Peristaltic pumps with three rollers send out 3 ml a minute in pulses of 0.75 Hz, and a flow cytometer needs that flow smoothed by a part that carries the liquid over a silicone diaphragm. One face lies on a 2 mm sheet with two 13 mm holes, 24 mm apart, through which 1/4-28 flat-bottom hose fittings enter; the opposite face meets the diaphragm, 1.5 mm thick, 26 wide and 50 long with round ends, to be squeezed by a fifth, and a cover with two 20 mm recesses, also 24 apart, and M3 threads on a 24 x 47 mm rectangle. Pressure runs from 0.9 bar of suction, at which the diaphragm is estimated to bulge 6 mm inward, to 0.8 bar; water, detergent and dilute bleach pass daily, with particles up to 50 micrometres, and 800 pieces are needed a year.

PVDF withstands the daily bleach, and at this number the block is milled. It has two chambers, 20 mm across, opposite the cover's recesses, joined only by a 0.5 mm choke through the 4 mm web between them. Pulses faster than 1 to 4 Hz then swell the diaphragm more easily than they pass on. From the pumps' 0.75 Hz the choke alone takes a fifth at most, since 1 / √(1 + (0.75 / 1)²) = 0.8 still passes. The measuring cell's capillary, 0.2 mm in bore and 24.5 mm long, resists (24.5 / 0.2⁴) / (4.1 / 0.5⁴) = 230 times as much as the choke, and it is against this that the diaphragms must take up the slow pulses; how much remains at 0.75 Hz is to be tested. The steady flow loses little: 128 × 0.001 × 0.0041 × 5×10⁻⁸ / (π × 0.0005⁴) = 130 Pa, or 1.3 mbar. The choke is ten times as wide as the largest particle.

It slopes by 10°, so that a drill or a cleaning wire clears the chamber's far rim. A level hole would run into the wall there.

The diaphragm's seat is 1.2 mm deep, which squeezes 1.5 mm by a fifth. From it to the chamber's end is 6.8 mm, so a bulge of 6 doesn't shut the port. The threaded ports are 6.5 deep and leave 3.5 mm of material above each chamber.

The part in OpenSCAD (millimetres):

```openscad
// Damper block. Two chambers over a diaphragm, joined by a fine hole through the web between them.

$fn = 96;

CLEAR = 3.4;  // M3
PORT = 6.35;
PORT_DEEP = 6.5;
DAMPER = [32, 56, 18];
DAMPER_PORTS = 24;
DAMPER_SCREWS = [24, 47];
DIAPHRAGM = 26;
DIAPHRAGM_SEAT = 1.2;
CHAMBER = [20, 8];  // diameter, depth
CHOKE = 0.5;  // by itself cuts off at 1 to 4 Hz
CHOKE_DEEP = 3.3;
CHOKE_SLANT = 10;
DAMPER_WEB = DAMPER_PORTS - CHAMBER[0];
eps = 0.01;

ports = [for (y = [-1, 1]) [0, y * DAMPER_PORTS / 2]];
screws = [for (x = [-1, 1], y = [-1, 1]) [x * DAMPER_SCREWS[0] / 2, y * DAMPER_SCREWS[1] / 2]];

// Holes down from the top face.
module bores(places, d, depth) {
    for (p = places)
        translate([p[0], p[1], -depth])
            cylinder(d = d, h = depth + eps);
}

module diaphragm_seat() {
    translate([0, 0, -DAMPER[2] - eps])
        linear_extrude(DIAPHRAGM_SEAT + eps)
            hull()
                for (p = ports)
                    translate(p)
                        circle(d = DIAPHRAGM + 1);
}

module chambers() {
    for (p = ports)
        translate([p[0], p[1], -DAMPER[2] - eps])
            cylinder(d = CHAMBER[0], h = CHAMBER[1] + eps);
}

// Slanted, so that a drill or cleaning wire clears the chamber's rim.
module choke() {
    translate([0, 0, CHOKE_DEEP - DAMPER[2]])
        rotate([CHOKE_SLANT - 90, 0, 0])
            cylinder(d = CHOKE, h = 2 * DAMPER_WEB, center = true);
}

difference() {
    translate([-DAMPER[0] / 2, -DAMPER[1] / 2, -DAMPER[2]])
        cube(DAMPER);
    diaphragm_seat();
    chambers();
    choke();
    bores(ports, PORT, PORT_DEEP);
    bores(ports, 1, DAMPER[2] + eps);
    bores(screws, CLEAR, DAMPER[2] + eps);
}
```
